In a pond robot the front wheel's ring gear (87 teeth, module 2, 20°) also turns a scrubbing roller at 95 rpm, and this part links the two. Their axes lie 70 mm apart. Counted outward along the roller's axis from the inner end of its plain bush, the bush's bore grows from 18.3 to 18.8 mm over 26 mm. A cover, with a 21 mm hole for the shaft, ends at 29.5 mm, the ring's teeth start at 32 mm, and ribs in the wheel at 49.5 mm. Inward, the roller offers a hexagonal socket 15 mm across flats from -0.5 to -11 mm, with a boss behind it for a 4.2 x 16 mm screw driven from outside. A jammed roller puts 120 N on the teeth. It runs in gritty water without grease; 40,000 a year.

The axis distance fixes the teeth: 87 - 70 = 17 at module 2, about the fewest that a 20° gear can have without undercut. They are 8 mm wide and start 34 mm out, clear of cover and ribs. The jam gives 120 / (8 x 2 x 0.30) = 25 MPa at the root, which acetal takes if the root is rounded, and acetal also runs wet in a plain bush. Sharp corners between teeth and root circle can about double that stress, to 50 MPa, and start cracks. Each corner therefore has a radius of 0.5 mm; the ring's tips pass 0.6 mm over the root, so it stays clear of them.

Gear, journal and hexagon are one moulding, so no joint has to carry the 2 N m of a jam. The journal tapers with the bush, from 18 mm at its inner end, with 0.15 mm of play a side. The hexagon fills the roller's socket over 10.5 mm.

A solid shaft of this size would sink and warp as it cools. I hollow it from the gear's face, which leaves a 3 mm web and walls of about 2.5 mm. The hollow ends in a 3 mm floor, on which the screw's head pulls the roller tight.

CAD program (CadQuery, mm):

```python
"""Brush gear. Teeth from z = 0 outward, the shaft toward the brush.

z = 0 lies 34 mm outward of the bush's inner end; the constants in X count from the robot's middle.
"""

from math import acos, cos, degrees, hypot, pi, radians, sin, tan
import cadquery as cq

WALL = 3
DRAFT = 0.01  # per mm of depth, 0.6 degrees
AXLE_SCREW = (4.2, 16, 3.3, 4.7)
MODULE, PRESSURE_ANGLE, GEAR_WIDTH, BACKLASH = 2, 20, 8, 0.4
BRUSH_GEAR = 17
ROOT_RADIUS = 0.5  # the ring's tips pass 0.6 over the root
OUTER_GEAR_X = 157


def toward(centre, distance, angle):
    return centre[0] + distance * cos(radians(angle)), centre[1] + distance * sin(radians(angle))


CARRIER_X = 5
CARRIER_LENGTH = 117.5
BRUSH_SHAFT_R = 9
BRUSH_HEX = 15
BRUSH_HEX_X = 112
BUSH_X = 123


def turned(*profile):
    """A profile of (radius, height) revolved about the z axis."""
    return cq.Workplane("XZ").polyline(profile).close().revolve(360, (0, 0, 0), (0, 1, 0))


def teeth(count, thin, tip, root):
    """Involute teeth between two radii, each flank thinned; the first tooth lies on +x."""
    pitch = count * MODULE / 2
    base = pitch * cos(radians(PRESSURE_ANGLE))
    foot = base + 0.1
    middle = (2 * foot + tip) / 3 + 0.4

    def involute(r):
        return tan(acos(base / r)) - acos(base / r)

    def half(r):
        return degrees((pi * MODULE / 4 - thin) / pitch + involute(pitch) - involute(max(r, base)))

    def spot(k, r, way):
        return toward((0, 0), r, k * 360 / count + way * half(r))

    profile = cq.Workplane("XY").moveTo(*spot(0, root, -1))
    for k in range(count):
        profile = (
            profile.lineTo(*spot(k, foot, -1))
            .threePointArc(spot(k, middle, -1), spot(k, tip, -1))
            .lineTo(*spot(k, tip, 1))
            .threePointArc(spot(k, middle, 1), spot(k, foot, 1))
            .lineTo(*spot(k, root, 1))
        )
        if k < count - 1:
            profile = profile.lineTo(*spot(k + 1, root, -1))
    return profile.close()


def spur(count):
    return teeth(count, BACKLASH / 4, (count / 2 + 1) * MODULE, (count / 2 - 1.25) * MODULE)


def brush_shaft_r(x):
    return BRUSH_SHAFT_R + DRAFT * (x - BUSH_X)


shoulder, tip = CARRIER_X + CARRIER_LENGTH - OUTER_GEAR_X, BRUSH_HEX_X - OUTER_GEAR_X
root = (BRUSH_GEAR / 2 - 1.25) * MODULE

# The two corners at each tooth's root are the upright edges nearest to the axis
gear = (
    spur(BRUSH_GEAR)
    .extrude(GEAR_WIDTH)
    .edges("|Z")
    .filter(lambda e: hypot(e.Center().x, e.Center().y) < root + 0.1)
    .fillet(ROOT_RADIUS)
)

shaft = turned(
    (0, 1),
    (brush_shaft_r(OUTER_GEAR_X + 1), 1),
    (brush_shaft_r(shoulder + OUTER_GEAR_X), shoulder),
    (0, shoulder),
)

hexagon = (
    cq.Workplane("XY", origin=(0, 0, tip))
    .polygon(6, (BRUSH_HEX - 2 * 0.1) / cos(pi / 6))
    .workplane(offset=shoulder - tip)
    .polygon(6, BRUSH_HEX / cos(pi / 6))
    .loft(ruled=True)
)

# The pocket's floor is rounded into its wall, the second widest circle
bore = (
    turned(
        (0, GEAR_WIDTH + 1),
        (12, GEAR_WIDTH + 1),
        (11.8, WALL),
        (6.6, WALL),
        (6.1, shoulder + 2),
        (5, shoulder),
        (4.9, tip + WALL),
        (AXLE_SCREW[3] / 2, tip + WALL),
        (AXLE_SCREW[3] / 2, tip - 1),
        (0, tip - 1),
    )
    .edges("%CIRCLE")
    .edges(cq.selectors.RadiusNthSelector(-2))
    .fillet(0.6)
)

result = gear.union(shaft).union(hexagon).cut(bore)
```
